Under the 3 mm top plate of a robot, two power switches and a lamp board need a carrier. x runs forward from the wheel axis, y from the centre line.

- The top plate has 14 mm key ports at x = 118, y = ±50, and clearance holes for M4 x 12 screws at x = 94, y = ±4.5 and ±22.5.
- Switches, 31 g each, hang under the ports. Each has an 8 mm key screw and two M3 threads, 8 mm deep, at x = 107 and 129.
- Three light pipes come down at x = 105.5, 114 and 122.5, y = 0, to 6 mm below the top plate. The board hangs from M3 x 16 screws at x = 114, y = ±20, on 8 mm spacers.

The walls are at y = ±62.5, and a rib starts at x = 137.5. The terminals carry 26 V. Landings reach 100 g. It must lie flat against the top plate. One a year.

Live terminals close to a metal body call for an insulator, so the plate is acetal, milled from 8 mm sheet. That thickness also gives the M4 and M3 threads enough length in plastic, which saves loose nuts. At 100 g the two switches pull with only 61 N.

The plate is 50 x 122 mm, from x = 85 to 135. It clears each wall by 1.5 mm and the rib by 2.5 mm. Four M4 threads hang it from the top plate.

The switches are held from above by countersunk M3 screws, because the plate has to lie flat. Screws 14 mm long reach 6 mm into the switches. Holes of 10 mm let the key screws through. One slot, 8 mm wide and 25 mm long, serves all three light pipes. Two M3 threads beside it carry the lamp board.

The part in build123d (millimetres):

```python
"""Switch plate. Hangs under the top plate and carries both switches and the lamp board."""

from build123d import *

CLEAR = {3: 3.4, 4: 4.5, 5: 5.5, 6: 6.6, 8: 9, 12: 13}  # clearance holes
SINK = {3: 6.72, 4: 8.96, 5: 11.2}  # countersinks for ISO 10642 heads
KEY_X = 118
PORT_Y = 50
LAMP_X = 114
LAMP_PITCH = 8.5
SWITCH_SCREW_X, SWITCH_SCREW_Y = 94, (-22.5, -4.5, 4.5, 22.5)
SWITCH_PLATE_X, SWITCH_PLATE_L, SWITCH_PLATE_W, SWITCH_PLATE_T, SWITCH_PLATE_R = 110, 50, 122, 8, 5
SWITCH_SCREW_DX = 22
SWITCH_KEY_HOLE_D = 10
BOARD_SCREW_DY = 40
LAMP_SLOT_W = 8
UPWARD = (Align.CENTER, Align.CENTER, Align.MIN)
CUT = Mode.SUBTRACT
SIDES = (-1, 1)  # right, left


def grid(dx, dy, x=0, y=0):
    """The four corners of a hole pattern about x, y."""
    return [(x + i * dx / 2, y + j * dy / 2) for i in SIDES for j in SIDES]


def round_bar(d, z0, z1, mode=Mode.ADD):
    """A cylinder from z0 to z1, at the current locations."""
    with Locations((0, 0, z0)):
        Cylinder(d / 2, z1 - z0, align=UPWARD, mode=mode)


SWITCH_SCREWS = grid(SWITCH_SCREW_DX, 2 * PORT_Y, KEY_X)
BOARD_SCREWS = [(0, side * BOARD_SCREW_DY / 2) for side in SIDES]

with BuildPart() as plate:
    with BuildSketch():
        with Locations((SWITCH_PLATE_X, 0)):
            RectangleRounded(SWITCH_PLATE_L, SWITCH_PLATE_W, SWITCH_PLATE_R)
        with Locations([(KEY_X, side * PORT_Y) for side in SIDES]):
            Circle(SWITCH_KEY_HOLE_D / 2, mode=CUT)
        with Locations((LAMP_X, 0)):
            SlotCenterToCenter(2 * LAMP_PITCH, LAMP_SLOT_W, mode=CUT)
    extrude(amount=SWITCH_PLATE_T)
    with Locations([(x, y, SWITCH_PLATE_T) for x, y in SWITCH_SCREWS]):
        CounterSinkHole(CLEAR[3] / 2, SINK[3] / 2, SWITCH_PLATE_T, 90)
    with Locations([(SWITCH_SCREW_X, y) for y in SWITCH_SCREW_Y]):
        round_bar(4, 0, SWITCH_PLATE_T, CUT)  # M4
    with Locations((LAMP_X, 0)), Locations(BOARD_SCREWS):
        round_bar(3, 0, SWITCH_PLATE_T, CUT)  # M3

result = plate.part
```
